We need 800 a year of the sealing piece for a rotatable CF100 vacuum joint. All depths run from the joint face. The piece sits on a tube 101.6 mm outside and 97.6 inside, whose end stands 10 deep, and it must hardly narrow the passage. It presents the ISO 3669 edge, on 115.3 and 0.65 deep with a 20 degree outer flank, to a copper gasket.

A loose clamp ring surrounds it and must turn freely when unbolted. The ring's pocket is 120.6 across, with its floor 13 deep, and that floor pushes forward from a diameter of 105.3 outward with 208 kN. The ring also slides back along the tube, where it hangs 1.65 low; its pocket mouth has a 0.2 break, and it must ride back on by hand. The joint is baked at 450 °C.

Two fits settle this piece: the ring has to turn on it, and has to find its way back onto it. It is 304, turned from hollow bar in two chuckings, with the knife's flank cut last.

The rim is 120.4, which gives the ring 0.2 of play. Toward the back it tapers by 1.6 in radius over 6 mm. Taper, mouth break and radial play together catch 1.9, more than the 1.65 that the ring hangs low.

The flat back still reaches radius 58.6, beyond the knife tip at 57.65, so the load passes under the seal. The ring bears on 2,080 mm², at a mean of 100 MPa.

A 101.9 socket, 3 deep, takes the tube. The 96.8 bore leaves a 0.4 step for a sealing bead on the vacuum side. Nothing is welded behind, where the ring must sit flat. No wall stands outside the flank, so an ordinary turning tool reaches it.

The part in build123d (millimetres):

```python
"""Insert. The knife edge of a rotatable flange; z = 0 is the face of its seated ring."""

from math import radians, tan
from build123d import *

TUBE_D = 101.6  # 4 inch tube
BORE_D = 96.8
RECESS_D, FLOOR = 120.6, 1.2
KNIFE_D, KNIFE_TIP, FLANK_ANGLE = 115.3, 0.65, 20
STEEP_ANGLE = 60  # the inner side of the edge
SOCKET_D = TUBE_D + 0.3
SETBACK = 10  # from the face to the socket's floor
POCKET = 13  # from the ring's face to its shoulder, which carries the bolts' 208 kN at 20 N m each
INSERT_D = RECESS_D - 0.2  # turns freely in the ring's pocket
LEAD_IN, LEAD_LENGTH = 1.6, 6  # the insert's tapered back lifts a ring that hangs on the tube, and still backs the seal
EDGE_BREAK = 0.4
LIP_BREAK = 0.2


def flank_depth(diameter):
    """How far the knife's flank lies under the flange face."""
    return KNIFE_TIP + (diameter - KNIFE_D) / 2 * tan(radians(FLANK_ANGLE))


def knife_profile(outer_d):
    """(r, z) from the tube socket through the bore, over the floor and the knife edge, and down its flank."""
    foot = KNIFE_D / 2 - (FLOOR - KNIFE_TIP) / tan(radians(STEEP_ANGLE))
    return [(SOCKET_D / 2, -SETBACK), (BORE_D / 2, -SETBACK), (BORE_D / 2, -FLOOR), (foot, -FLOOR),
            (KNIFE_D / 2, -KNIFE_TIP), (outer_d / 2, -flank_depth(outer_d))]


with BuildPart() as insert:
    with BuildSketch(Plane.XZ) as section:
        taper = [(INSERT_D / 2, LEAD_LENGTH - POCKET), (INSERT_D / 2 - LEAD_IN, -POCKET)]
        Polygon((SOCKET_D / 2, -POCKET), *knife_profile(INSERT_D), *taper, align=None)
        chamfer(section.vertices().group_by(Axis.Y)[0].sort_by(Axis.X)[0], EDGE_BREAK)
        chamfer(section.vertices().group_by(Axis.X)[0].sort_by(Axis.Y)[-1], LIP_BREAK)
    revolve(axis=Axis.Z)

result = insert.part
```
